Job: hold a canister of silica gel down on a flat metal cover inside a closed electronics hull. Crews change the canister at service, from above, with one small key.

The canister is 53 mm wide, 102 mm long and 13 mm high, with rounded corners, and weighs 60 g. Datum is its centre on the cover's top face. The cover has two M3 threads on the width axis, 39 mm either side of the centre. The canister must not slide either way when the hull is tipped or carried on its side, and some of its top must stay open to the air. The hull is sealed and dry. Five a year.

Sixty grams needs little metal, so the strap is 1.5 mm aluminium. A cross-shaped blank is laser-cut and bent, which holds the canister both ways with one part.

Two arms go down the long sides and turn out into feet, 92 mm from end to end, with 3.4 mm holes at 39 mm for the M3 screws. The other two arms bend down over the ends as tongues. They stop 1 mm above the cover, so only the feet seat. All four leave 0.5 mm beside the canister, enough to drop on by hand.

The inside height is the canister's 13 mm, so the strap rests on its top. The arms are 24 mm wide, which leaves the four corners of the top open to the air. Two screws free everything at service.

The part in FreeCAD (millimetres):

```python
"""Desiccant strap. A hat across the tin, with a tongue bent down at each of its ends."""

import FreeCAD as App
import Part
from FreeCAD import Vector

CLEAR = {3: 3.4, 4: 4.5, 5: 5.5, 6: 6.6, 8: 9}  # clearance holes
SHIELD_T = 1.5
SHIELD_R = 1.5
DRIER, DRIER_PLAY, STRAP_W, STRAP_L, STRAP_SCREW = (53, 102, 13), 0.5, 24, 92, 39


def bent(points, thickness, radius):
    """The section of a bent strip, from its centre line and inside radius."""
    # drawn in the XZ plane, with square bends
    points = [Vector(x, 0, z) for x, z in points]
    ways = [(b - a).normalize() for a, b in zip(points, points[1:])]
    bend = radius + thickness / 2
    sides, starts, ends = [], [], []
    for offset in (-thickness / 2, thickness / 2):
        shifts = [Vector(-way.z, 0, way.x) * offset for way in ways]
        last = points[0] + shifts[0]
        starts.append(last)
        edges = []
        for i in range(1, len(points) - 1):
            corner = points[i]
            centre = corner - ways[i - 1] * bend + ways[i] * bend
            a = corner - ways[i - 1] * bend + shifts[i - 1]
            b = corner + ways[i] * bend + shifts[i]
            middle = centre + (corner - centre).normalize() * (a - centre).Length
            edges.append(Part.LineSegment(last, a).toShape())
            edges.append(Part.Arc(a, middle, b).toShape())
            last = b
        ends.append(points[-1] + shifts[-1])
        edges.append(Part.LineSegment(last, ends[-1]).toShape())
        sides.append(edges)
    # out along one side and back along the other
    outline = sides[0] + [Part.LineSegment(*ends).toShape()]
    outline += sides[1][::-1] + [Part.LineSegment(*starts[::-1]).toShape()]
    return Part.Face(Part.Wire(outline))


half, top = SHIELD_T / 2, DRIER[2] + SHIELD_T / 2
side, end = (size / 2 + DRIER_PLAY + half for size in DRIER[:2])
hat = bent([(-STRAP_L / 2, half), (-side, half), (-side, top), (side, top), (side, half), (STRAP_L / 2, half)], SHIELD_T, SHIELD_R)
tongues = bent([(-end, 1), (-end, top), (end, top), (end, 1)], SHIELD_T, SHIELD_R)

hat, tongues = (
    section.translated(Vector(0, -STRAP_W / 2, 0)).extrude(Vector(0, STRAP_W, 0))
    for section in (hat, tongues)
)
strap = hat.fuse(tongues.rotated(Vector(0, 0, 0), Vector(0, 0, 1), 90)).removeSplitter()
for x in (-STRAP_SCREW, STRAP_SCREW):
    strap = strap.cut(Part.makeCylinder(CLEAR[3] / 2, SHIELD_T + 2, Vector(x, 0, -1)))

result = strap
Part.show(result)
```
